A small robot needs a bridge over its driver boards, which fill the deck within x = ±17.5 and y = −37.5 to 29 (datum on the deck below the axle's middle, y rearward). It carries two warm stepper motors with 28 mm cans centred at y = 0, 14.1 mm up, ears on planes x = ±38.2 with holes 35 mm apart, and 14.6 mm wide wire covers reaching 31.1 mm up, whose leads turn over above them; a servo of 22.8 x 12.2 mm centred at (0, −41.1), with ears 32.3 mm long and 2.6 thick from 30.4 mm up and 2 mm ear holes 27.8 mm apart; a 12.2 x 6.5 mm buzzer; and a controller on 2.4 mm solder tails, 36.6 mm up, with holes at (−26.8, −9) and (1.1, −9). Six jumper wires from each of the two driver boards, and the leads of the servo, the buzzer and two line sensors, must pass up to the controller. The deck offers screws at (±33.5, −33) and (0, 33.3) and 3.2 mm pegs at (±30, 31). A battery box stands behind y = 37.2; two lugs that hold its top down reach forward under the roof, to y = 29 at x = −29.7 to −22, between 26.6 and 31.2 mm up, and to y = 32 at x = 8 to 33, between 28.8 and 31.2 mm up. A hand may press on top with 50 N at y = −24. Yearly need: 200.

Warm motors rule out PLA, so this is a PETG print. It stands roof down on the bed: the walls grow from 3.2 mm to 6 mm round the motor nuts and to 12.2 mm feet, on slopes of at most 51 degrees from the vertical, which need no support.

The motor openings are U-shaped and open downward, so that each can enters from below with its ears outside. Windows of 8 x 9.2 mm in the roof give the leads room to turn. The servo slides in from the front under two 1 mm lips, whose pips reach 0.8 mm into its ear holes.

The roof is 2.8 mm thick. Beside the front wire slot only a 9 mm strip remains ahead of it; half the hand's load there gives 25 × 10.5 / 11.8 = 22 MPa, which needs a test. Thin nuts slide into the roof under the controller's holes. The roof's own holes are drawn 3.0 mm wide, which would just clear an M3 thread of at most 2.98 mm; such holes print 0.1 to 0.2 mm narrower and so pinch most threads, and lightly drawn screws stay put. But a thread may be as thin as 2.87 mm, and turns freely in a hole that prints at 2.9 mm. The holes must be drawn 2.9 mm wide, to print at 2.8 mm at most.

The model, in FreeCAD:

```python
"""Body. Bridge that carries motors, servo, buzzer and controller. Origin on the deck, under the axle's middle."""

import math
import FreeCAD as App
import Part
from FreeCAD import Vector

SIDES = (1, -1)  # left, right
PRESS = 0.08  # interference of a pressed seat
PUSH = 0.2  # play a side where printed pieces are pushed together
SLIDE = 0.3  # play a side where a bought part slides into a printed one
LEAD_IN = 0.4  # chamfer at mouths and on the print bed
LAYER = 0.2
CATCH_GAP = 0.6  # slit round a catch
PIP_D = 1.8
RIB_R = 0.6  # crush ribs and retaining bumps
SCREW_D = 3
SCREW_L = 10
TIP_ROOM = 0.8
SCREW_HOLE = 3.4
NUT_AF = 5.5
NUT_SLOT_W, NUT_SLOT_H = 5.7, 2.6
NUT_SLOT_PAST = 3.5  # from the screw's axis to the slot's blind end
NUT_FLOOR = 3  # plastic between the base and a nut above it
THIN_SLOT_H = 2
NUT_BUMP, NUT_BUMP_AT = 0.25, 2.4  # two bumps narrow a slot behind its nut: how far they stand out, and lie from the screw
TYRE_D = 65
AXLE_Z = TYRE_D / 2
CAN_D = 28
SHAFT_OFFSET = 8
EAR_PITCH = 35
COVER_W = 14.6
BASE_Z = 24
BASE_T = 2.4
DECK_Z = BASE_Z + BASE_T
BODY_X, BODY_H, BODY_FRONT, BODY_CORNER = 38.2, 34.2, -39, 0.8
BODY_REAR = 37
ROOF_T, WALL_T = 2.8, 3.2
ROOF_Z = DECK_Z + BODY_H
BAND_T, BAND_LOW, BAND_HIGH, BAND_RUN_OUT = 6, 9.9, 17, 23.8  # the wall thickens round the motor nuts
FOOT_X, FOOT_H = 26, 4.8
MOTOR_H = AXLE_Z + SHAFT_OFFSET - DECK_Z
MOTOR_NUT_X = 34
SLITS, SLIT_PITCH, SLIT_W, SLIT_L, SLIT_LEAN = 3, 6.6, 3.2, 13, 22
SLIT_Y, SLIT_H = -32.2, 24.6
LEG_W, LEG_FRONT = 12, 29.6  # rear leg
BODY_SCREWS = ((33.5, -33), (-33.5, -33), (0, 33.3))
PEGS, PEG_D, PEG_H = ((30, 31), (-30, 31)), 3.2, 2.4  # they locate the body's rear feet on the base
ROOF_SLOTS = ((29, -20, 9, 20), (28, 20, 9, 14))  # x, y, width, length
LEAD_WINDOW_X, LEAD_WINDOW = 21.3, (8, 9.2)  # room over each motor for its leads to turn in
ROOF_SKIN, NUT_LEDGE, NUT_LEDGE_WALL, NUT_RUN, NUT_MOUTH = 1.2, 1, 1.4, 4, 7  # slots for the controller's nuts
NOSE_W, NOSE_FRONT, NOSE_LOW, NOSE_BLEND, NOSE_BACK_T = 35.6, -47.2, 17.6, 4.4, 2
EAR_LIP, EAR_LEDGE, EAR_RAMP = 1, 0.9, 3
EAR_CATCH_L, EAR_CATCH_NOSE = 10, 1.6  # from the pip to the catch's root and to its end
EAR_PLAY, EAR_PIP_REACH, EAR_PIP_LAND = 0.2, 0.8, 0.9  # the land is two beads wide
SPARE_HOLE_X, SPARE_HOLE_H, SPARE_NUT_Y = 15.1, 23.2, -43.4  # for the owner's own printed parts
BUZZER_Y, BUZZER_H, BUZZER_SEAT_L, BUZZER_CHEEK, SOUND_HOLE = 28, 24.6, 17, 1.6, 6
SERVO_L = 22.8
SERVO_W = 12.2
SERVO_EARS = 32.3
SERVO_EAR_T = 2.6
SERVO_EAR_PITCH = 27.8
SERVO_Z = ROOF_Z - EAR_LIP - SERVO_EAR_T - EAR_PLAY
PAN_Y = NOSE_FRONT + SERVO_W / 2
UNO_X, UNO_Y = -7.7, -9  # UNO_Y keeps the controller clear of the sensor head that the servo swings above the roof
UNO_HOLES = ((-19.1, 0), (8.8, 0), (-24.2, 52.1), (24, 50.8))
BUZZER_D = 12.2
BUZZER_L = 6.5
BUZZER_RIB_L = 3
BUZZER_BACK = BUZZER_CHEEK + BUZZER_L - BODY_X


def block(x, y, z):
    """A box between the limits x, y and z."""
    return Part.makeBox(abs(x[1] - x[0]), abs(y[1] - y[0]), abs(z[1] - z[0]), Vector(min(x), min(y), min(z)))


def prism(points, along):
    """The solid that the polygon through points sweeps along a vector."""
    return Part.Face(Part.makePolygon(points + [points[0]])).extrude(along)


def rounded_block(x, y, width, length, z, height, radius):
    """A box centred on x, y, with its upright edges rounded."""
    box = Part.makeBox(width, length, height, Vector(x - width / 2, y - length / 2, z))
    upright = [e for e in box.Edges if abs(e.CenterOfMass.z - z - height / 2) < 0.01]
    return box.makeFillet(radius, upright)


def both_sides(half):
    """The outline that its right half and that half's mirror image make, counter-clockwise."""
    return [*half, *[(-x, y) for x, y in reversed(half)]]


def bridge_steps(at, turn, hole, span):
    """A slot and a square, one layer each, to cut below at, so that the printer can bridge round a hole there."""
    slot = block((at.x - span / 2, at.x + span / 2), (at.y - hole / 2, at.y + hole / 2), (at.z - LAYER, at.z))
    square = block((at.x - hole / 2, at.x + hole / 2), (at.y - hole / 2, at.y + hole / 2), (at.z - 2 * LAYER, at.z))
    return [slot.rotated(at, Vector(0, 0, 1), turn), square]


def controller_screws():
    return [(UNO_X + x, UNO_Y + y) for x, y in UNO_HOLES[:2]]


def nut_bumps(at, height):
    """Two bumps that keep a nut in a slot whose mouth lies toward the -y of at."""
    return [Part.makeCylinder(RIB_R, height, at + Vector(s * (NUT_SLOT_W / 2 - NUT_BUMP + RIB_R), -NUT_BUMP_AT, 0)) for s in SIDES]


ceiling = BODY_H - ROOF_T
ear_h = SERVO_Z - DECK_Z
pocket_back = NOSE_FRONT + SERVO_W

inside = both_sides([(FOOT_X, 0), (FOOT_X, FOOT_H), (BODY_X - BAND_T, BAND_LOW), (BODY_X - BAND_T, BAND_HIGH),
                     (BODY_X - WALL_T, BAND_RUN_OUT), (BODY_X - WALL_T, ceiling)])
body = block((-BODY_X, BODY_X), (BODY_FRONT, BODY_REAR), (0, BODY_H))
body = body.cut(prism([Vector(x, BODY_FRONT, z) for x, z in inside], Vector(0, BODY_REAR - BODY_FRONT, 0)))
body = body.makeFillet(BODY_CORNER, [e for e in body.Edges if abs(e.CenterOfMass.y - BODY_FRONT) < 0.01
                                     and abs(abs(e.CenterOfMass.x) - BODY_X) < 0.01])

# nose that holds the servo, blended into the front
nose_x, blend_x = NOSE_W / 2, NOSE_W / 2 + NOSE_BLEND
blend_y = BODY_FRONT - NOSE_BLEND
blend_mid = NOSE_BLEND * math.sqrt(0.5)
wide_back, nose_back = BODY_FRONT + NOSE_BACK_T, pocket_back + NOSE_BACK_T
front = Part.makePolygon([Vector(x, y, NOSE_LOW) for x, y in (
    (-nose_x, blend_y), (-nose_x, NOSE_FRONT), (nose_x, NOSE_FRONT), (nose_x, blend_y))])
back = Part.makePolygon([Vector(x, y, NOSE_LOW) for x, y in both_sides([
    (blend_x, BODY_FRONT), (blend_x, wide_back), (nose_x, wide_back), (nose_x, nose_back)])])
right_blend, left_blend = [
    Part.Arc(Vector(s * nose_x, blend_y, NOSE_LOW),
             Vector(s * (blend_x - blend_mid), blend_y + blend_mid, NOSE_LOW),
             Vector(s * blend_x, BODY_FRONT, NOSE_LOW)).toShape() for s in SIDES]
outline = Part.Wire(front.Edges + [right_blend] + back.Edges + [left_blend])
nose = Part.Face(outline).extrude(Vector(0, 0, BODY_H - NOSE_LOW))
leg = block((-LEG_W / 2, LEG_W / 2), (LEG_FRONT, BODY_REAR), (0, ceiling))
buzzer_block = block((-BODY_X, BUZZER_BACK), (BODY_REAR - BUZZER_SEAT_L, BODY_REAR), (BAND_HIGH, ceiling))
body = body.fuse([nose, leg, buzzer_block]).removeSplitter()
body = body.makeChamfer(LEAD_IN, [e for e in body.Edges if abs(e.CenterOfMass.z - BODY_H) < 0.01
                                  and abs(abs(e.CenterOfMass.x) - BODY_X) < 0.01])

# servo pocket: the ears lie on ledges, under two lips
case, tip = (SERVO_L - PRESS) / 2, SERVO_EARS / 2 + SLIDE
pocket = both_sides([(case, NOSE_LOW), (case, ear_h - EAR_RAMP), (tip - EAR_LEDGE, ear_h), (tip, ear_h), (tip, BODY_H - EAR_LIP),
                     (case, BODY_H - EAR_LIP), (case, BODY_H)])
body = body.cut(prism([Vector(x, NOSE_FRONT, z) for x, z in pocket], Vector(0, SERVO_W, 0))).removeSplitter()
body = body.makeChamfer(0.3, [e for e in body.Edges if abs(e.CenterOfMass.y - NOSE_FRONT) < 0.01
                              and abs(abs(e.CenterOfMass.x) - case) < 0.01 and e.Length > EAR_LIP + 1])

# the rear part of each lip is a catch; its pip, ramped in front and square behind, clicks into the ear's hole
end, root, lip, drop = PAN_Y - EAR_CATCH_NOSE, PAN_Y + EAR_CATCH_L, BODY_H - EAR_LIP, EAR_PLAY + EAR_PIP_REACH
ramp_y, ramp_l = PAN_Y + PIP_D / 2 - EAR_PIP_LAND, PIP_D - EAR_PIP_LAND
for s in SIDES:
    body = body.cut(block((s * (case - CATCH_GAP), s * tip), (pocket_back, root), (ceiling, BODY_H)))
    body = body.cut(block((s * case, s * tip), (end - CATCH_GAP, pocket_back), (lip, BODY_H)))
    catch = block((s * case, s * (tip - CATCH_GAP)), (end, root), (lip, BODY_H))
    pip_x = s * SERVO_EAR_PITCH / 2
    pip = Part.makeCylinder(PIP_D / 2, drop, Vector(pip_x, PAN_Y, lip - drop))
    # the ramp's cutter is twice as long as the ramp, to run clear of the pip
    ramp = prism([Vector(pip_x - PIP_D, ramp_y, lip - drop),
                  Vector(pip_x - PIP_D, ramp_y - 2 * ramp_l, lip - drop),
                  Vector(pip_x - PIP_D, ramp_y - 2 * ramp_l, lip - drop + 2 * EAR_PIP_REACH)], Vector(2 * PIP_D, 0, 0))
    body = body.fuse(catch).fuse(pip.cut(ramp)).removeSplitter()
for s in SIDES:
    body = body.cut(Part.makeCylinder(SCREW_HOLE / 2, 3 * SERVO_W, Vector(s * SPARE_HOLE_X, pocket_back - 1.5 * SERVO_W, SPARE_HOLE_H),
                                      Vector(0, 1, 0)))
    body = body.cut(block((s * (SPARE_HOLE_X - NUT_AF / 2), s * (NOSE_W / 2 + NOSE_BLEND)),
                          (SPARE_NUT_Y - NUT_SLOT_H / 2, SPARE_NUT_Y + NUT_SLOT_H / 2),
                          (SPARE_HOLE_H - NUT_SLOT_W / 2, SPARE_HOLE_H + NUT_SLOT_W / 2)))

# side walls: motor opening, notch for its wire cover, screw holes, wire slits
can_r, notch = CAN_D / 2 + SLIDE, COVER_W / 2 + SLIDE
notch_angle = math.acos(notch / can_r)
notch_z = MOTOR_H + can_r * math.sin(notch_angle)
lower = Part.makePolygon([Vector(0, y, z) for y, z in ((-can_r, MOTOR_H), (-can_r, -1), (can_r, -1), (can_r, MOTOR_H))])
upper = Part.makePolygon([Vector(0, y, z) for y, z in both_sides([
    (notch, notch_z), (notch, ceiling - BODY_CORNER), (notch - BODY_CORNER, ceiling)])])
rear_arc, front_arc = [
    Part.Arc(Vector(0, s * can_r, MOTOR_H),
             Vector(0, s * can_r * math.cos(notch_angle / 2), MOTOR_H + can_r * math.sin(notch_angle / 2)),
             Vector(0, s * notch, notch_z)).toShape() for s in SIDES]
side = [Part.Face(Part.Wire(lower.Edges + [rear_arc] + upper.Edges + [front_arc]))]
for s in SIDES:
    side.append(Part.Face(Part.Wire(Part.makeCircle(SCREW_HOLE / 2, Vector(0, s * EAR_PITCH / 2, MOTOR_H), Vector(1, 0, 0)))))
lean = math.radians(SLIT_LEAN)
along = Vector(0, math.sin(lean), math.cos(lean))
across = Vector(0, math.cos(lean), -math.sin(lean)) * (SLIT_W / 2)
for k in range(SLITS):
    middle = Vector(0, SLIT_Y + k * SLIT_PITCH, SLIT_H)
    high = middle + along * ((SLIT_L - SLIT_W) / 2)
    low = middle - along * ((SLIT_L - SLIT_W) / 2)
    side.append(Part.Face(Part.Wire([
        Part.LineSegment(low + across, high + across).toShape(),
        Part.Arc(high + across, middle + along * (SLIT_L / 2), high - across).toShape(),
        Part.LineSegment(high - across, low - across).toShape(),
        Part.Arc(low - across, middle - along * (SLIT_L / 2), low + across).toShape()])))
for s in SIDES:
    for face in side:
        body = body.cut(face.translated(Vector(s * FOOT_X, 0, 0)).extrude(Vector(s * (BODY_X - FOOT_X), 0, 0)))
    body = body.cut(Part.makeCone(CAN_D / 2 + SLIDE + 0.3, CAN_D / 2 - 0.3, SLIDE + 0.6, Vector(s * BODY_X, 0, MOTOR_H), Vector(-s, 0, 0)))

# slots for the motor nuts open in the walls' ends
half = NUT_SLOT_W / 2
corner = half / math.cos(math.radians(30))
for s in SIDES:
    for end, way in ((BODY_FRONT, -1), (BODY_REAR, 1)):
        nut_y = way * EAR_PITCH / 2
        slot = [(end, MOTOR_H - half), (nut_y - way * corner / 2, MOTOR_H - half), (nut_y - way * corner, MOTOR_H),
                (nut_y - way * corner / 2, MOTOR_H + half), (end, MOTOR_H + half)]
        body = body.cut(prism([Vector(s * MOTOR_NUT_X, y, z) for y, z in slot], Vector(s * NUT_SLOT_H, 0, 0)))

# holes and nut slots for the three screws from the base
for x, y in BODY_SCREWS:
    body = body.cut(Part.makeCylinder(SCREW_HOLE / 2, SCREW_L - BASE_T + TIP_ROOM, Vector(x, y, 0)))
nut_z = (NUT_FLOOR, NUT_FLOOR + NUT_SLOT_H)
for x, y in BODY_SCREWS[:2]:
    body = body.cut(block((math.copysign(FOOT_X, x), x + math.copysign(NUT_SLOT_PAST, x)), (y - NUT_SLOT_W / 2, y + NUT_SLOT_W / 2), nut_z))
body = body.cut(block((-NUT_SLOT_W / 2, NUT_SLOT_W / 2), (LEG_FRONT, BODY_REAR), nut_z))
for (x, y), turn in zip(BODY_SCREWS, (90, 90, 0)):
    for step in bridge_steps(Vector(x, y, NUT_FLOOR), turn, SCREW_HOLE + 0.1, NUT_SLOT_W):
        body = body.cut(step)
for x, y in PEGS:
    body = body.cut(Part.makeCylinder(PEG_D / 2 + PUSH, PEG_H + LEAD_IN, Vector(x, y, 0)))
body = body.removeSplitter()
# the round edges on the base include the front corners, from which the chamfer runs on along the walls
body = body.makeChamfer(0.3, [e for e in body.Edges if isinstance(e.Curve, Part.Circle) and abs(e.CenterOfMass.z) < 0.01])

# buzzer seat, entered from inside, with a sound hole in its floor and three crush ribs at its far end
seat, inward = Vector(BUZZER_BACK, BUZZER_Y, BUZZER_H), Vector(-1, 0, 0)
body = body.cut(Part.makeCylinder(BUZZER_D / 2 + PUSH, BUZZER_L, seat, inward))
body = body.cut(Part.makeCylinder(SOUND_HOLE / 2, BUZZER_L + BUZZER_CHEEK, seat, inward))
body = body.cut(Part.makeCone(BUZZER_D / 2 + PUSH + LEAD_IN, BUZZER_D / 2 - LEAD_IN, PUSH + 2 * LEAD_IN, seat, inward))
rib_at = (BUZZER_D - PRESS) / 2 + RIB_R
for k in range(3):
    angle = math.radians(120 * k)
    rib = seat + Vector(BUZZER_RIB_L - BUZZER_L, rib_at * math.sin(angle), rib_at * math.cos(angle))
    body = body.fuse(Part.makeCylinder(RIB_R, BUZZER_RIB_L, rib, inward))
body = body.removeSplitter()

# each nut of the controller enters the ceiling ahead of its screw, and slides back onto two ledges, past two bumps
half, top = NUT_SLOT_W / 2, BODY_H - ROOF_SKIN
low = top - THIN_SLOT_H
for x, y in controller_screws():
    body = body.fuse(block((x - half - NUT_LEDGE_WALL, x + half + NUT_LEDGE_WALL), (y - NUT_RUN, -COVER_W / 2 - SLIDE),
                           (low - NUT_LEDGE, ceiling)))
    slot = both_sides([(half - NUT_LEDGE, low - NUT_LEDGE), (half, low), (half, top)])
    body = body.cut(prism([Vector(x + u, y + NUT_SLOT_PAST, z) for u, z in slot], Vector(0, -(NUT_SLOT_PAST + NUT_RUN + NUT_MOUTH), 0)))
    for bump in nut_bumps(Vector(x, y, low), THIN_SLOT_H):
        body = body.fuse(bump)
    body = body.removeSplitter()

# roof: the controller's holes, which are to pinch the threads and so lock the screws; jumper slots; windows for the motors' leads
for x, y in controller_screws():
    body = body.cut(Part.makeCylinder(SCREW_D / 2, ROOF_T, Vector(x, y, ceiling)))
for x, y, width, length in ROOF_SLOTS:
    body = body.cut(rounded_block(x, y, width, length, ceiling, ROOF_T, 2))
for s in SIDES:
    body = body.cut(rounded_block(s * LEAD_WINDOW_X, 0, *LEAD_WINDOW, ceiling, ROOF_T, 2))

result = body.removeSplitter()
Part.show(result)
```
